Where two brass manifolds of a pump meet, each of three chambers crosses the joint, and this part must carry it across without leaking at 83 bar. Taking the joint as zero, one manifold has a 40 mm bore 19 mm deep, with a 7 mm high plunger seal at its bottom; the other has a 40 mm bore 9 mm deep. Both mouths are rounded by 1 mm. A 30 mm plunger runs through the middle. The part also has to keep the seal from wandering, though the seal may have about 1 mm of play. It lives in fresh water up to 50 °C and comes out whenever seals are changed. The pump maker needs 9,000 a year.

The room between the seal and the far floor is 12 + 9 = 21 mm. A sleeve 20 mm long leaves the seal its 1 mm of play and never stops the manifolds from closing.

Each side of the joint needs its own O-ring. The two grooves start 4 and 14 mm from the seal end, so both lie clear of the joint and of the rounded mouths. They are 2.7 mm wide and 1.6 mm deep, and squeeze a 2 mm cord by about 19%.

The outside is 39.95 mm, which slides in by hand and leaves little gap for the rubber to creep into. The 31 mm bore clears the plunger by 0.5 mm all round. Under a groove the wall is still 2.9 mm, so 83 bar stretches it at about 45 MPa. Free-cutting C360 brass suits the water and the manifolds. The sleeve is turned from tube in one chucking, then faced to length.

The part in OpenSCAD (millimetres):

```openscad
// Spacer; z counts from its seal end, and the manifolds' joint lies at z = 11 to 12.

$fn = 96;

packing_d = 40;
spacer_l = 20;
spacer_bore = 31;

// for 2 mm cord
groove_w = 2.7;
groove_depth = 1.6;
spacer_grooves = [4, 14];

// A round body about z, through points [diameter, z].
module turned(profile) {
    rotate_extrude()
        polygon([for (p = profile) [p[0] / 2, p[1]]]);
}

// Profile points of O-ring grooves in a diameter.
function grooves(d, starts) =
    let (floor_d = d - 2 * groove_depth)
    [
        for (z = starts)
            each [[d, z], [floor_d, z], [floor_d, z + groove_w], [d, z + groove_w]]
    ];

function sleeve_profile(d, length, starts) = [
    [d - 0.8, 0],
    [d, 0.8],
    each grooves(d, starts),
    [d, length - 0.8],
    [d - 0.8, length]
];

spacer_profile = sleeve_profile(packing_d - 0.05, spacer_l, spacer_grooves);

turned([[spacer_bore, 0], each spacer_profile, [spacer_bore, spacer_l]]);
```
